Three supply terminals sit on top of a small motor, and this part carries and insulates them at up to 30 V. The datum is the motor's axis and the plane of the fixing screws; 90° is up.

The motor's steel barrel is 31.96 mm across. Two M2 cheese-head screws with 5 mm washers, 0.3 thick, go radially through the barrel at 49 and 131°.

The terminals are M2.5 screws at 6.6 mm pitch across the motor, the middle one on the centreline. They turn in brass inserts with a 3.84 mm knurl, 3.5 mm long. Each clamps a solder lug with a 5 mm eye, whose 2 mm barrel leads forward in a soft silicone sleeve, its centre 1.7 mm above the land; lugs must not swing into each other when tightened.

Ahead, a lead bush's flange begins 3.85 mm from the screw plane. Behind, the motor's end face is 4.25 mm away. We build 300 a year.

Fitters will tighten brass terminals here many times, so I want a hard insulator that holds a pressed knurl. Phenolic laminate milled from plate does that without a mould.

The part is a saddle on the barrel, 7.5 mm long, which leaves 0.1 mm to the bush's flange. Its wings reach 55° each way and are 18.75 mm in radius. Counterbores of 5.2 mm give the washers flat seats 17.2 mm from the axis, with 1.2 mm of laminate beneath.

A block 19.2 mm wide rises between the wings. The terminals' lands lie 20.5 mm above the axis. The middle insert's hole ends at 17.0 mm, so 1.0 mm of laminate separates it from the barrel; the outer two have more.

Between the lands stand two ribs, 1 mm wide and 2 high. They leave at least 5.6 mm for each 5 mm eye, and they keep neighbouring lugs apart: a lug's barrel runs 0.7 mm above the land, so a rib 0.8 mm high would catch only 0.1 mm of its round underside, and the soft sleeve gives way. At 2 mm the ribs stand 0.3 mm above the barrel's centre and stop it by its side. The inner corners at the wings are rounded 1.1 mm.

The model, in build123d:

```python
"""Terminal carrier."""

from math import cos, radians, sin
from build123d import *

def polar(r, angle):
    return r * cos(radians(angle)), r * sin(radians(angle))


SLIDE = 0.04  # play of a spigot, off the shaft
CLEAR = {1.6: 1.8, 2: 2.2, 2.5: 2.7}  # ISO 273 fine
MIDDLE = 2
MOTOR_D = 32
BARREL_D = MOTOR_D - SLIDE
BARREL_R = BARREL_D / 2
CARRIER_L = 7.5
CARRIER_W = 19.2
CARRIER_TOP = 20.5
CARRIER_R = 18.75
CARRIER_ANGLE = 55
CARRIER_FILLET = 1.1
CARRIER_SCREW_ANGLES, CARRIER_SEAT_R, CARRIER_SEAT_D = (49, 131), 17.2, 5.2
TERMINAL_PITCH, BARRIER_W, BARRIER_H = 6.6, 1, 2  # the ribs rise past the centre of a lug's barrel
TERMINAL_X = (-TERMINAL_PITCH, 0, TERMINAL_PITCH)
INSERT_D, INSERT_L = 3.8, 3.5


def radial(angle, r, z):
    """A place on a cylinder: its Z points outward, its X along the motor."""
    return Location(Plane((*polar(r, angle), z), x_dir=(0, 0, 1), z_dir=(*polar(1, angle), 0)))


def carrier_section():
    with BuildSketch() as section:
        Circle(CARRIER_R)
        Polygon((0, 0), polar(2 * MOTOR_D, 90 - CARRIER_ANGLE), polar(2 * MOTOR_D, 90 + CARRIER_ANGLE), align=None, mode=Mode.INTERSECT)
        Rectangle(CARRIER_W, CARRIER_TOP + BARRIER_H, align=(Align.CENTER, Align.MIN))
        Circle(BARREL_R, mode=Mode.SUBTRACT)
        fillet([v for v in section.vertices() if abs(abs(v.X) - CARRIER_W / 2) < 0.01 and v.Y < CARRIER_R], CARRIER_FILLET)
    return section.sketch


with BuildPart() as carrier:
    extrude(carrier_section(), CARRIER_L / 2, both=True)
    with BuildSketch():
        with Locations([(x, CARRIER_TOP) for x in TERMINAL_X]):
            Rectangle(TERMINAL_PITCH - BARRIER_W, 2 * BARRIER_H, align=(Align.CENTER, Align.MIN))
        with Locations([(x * 1.2, CARRIER_TOP) for x in TERMINAL_X if x]):
            Rectangle(TERMINAL_PITCH - BARRIER_W, 2 * BARRIER_H, align=(Align.CENTER, Align.MIN))
    extrude(amount=CARRIER_L, both=True, mode=Mode.SUBTRACT)
    with Locations([Pos(x, 0, 0) * radial(90, CARRIER_TOP, 0) for x in TERMINAL_X]):
        Hole(INSERT_D / 2, INSERT_L)
    with Locations([radial(a, CARRIER_R, 0) for a in CARRIER_SCREW_ANGLES]):
        CounterBoreHole(CLEAR[MIDDLE] / 2, CARRIER_SEAT_D / 2, CARRIER_R - CARRIER_SEAT_R, 4)

result = carrier.part
```
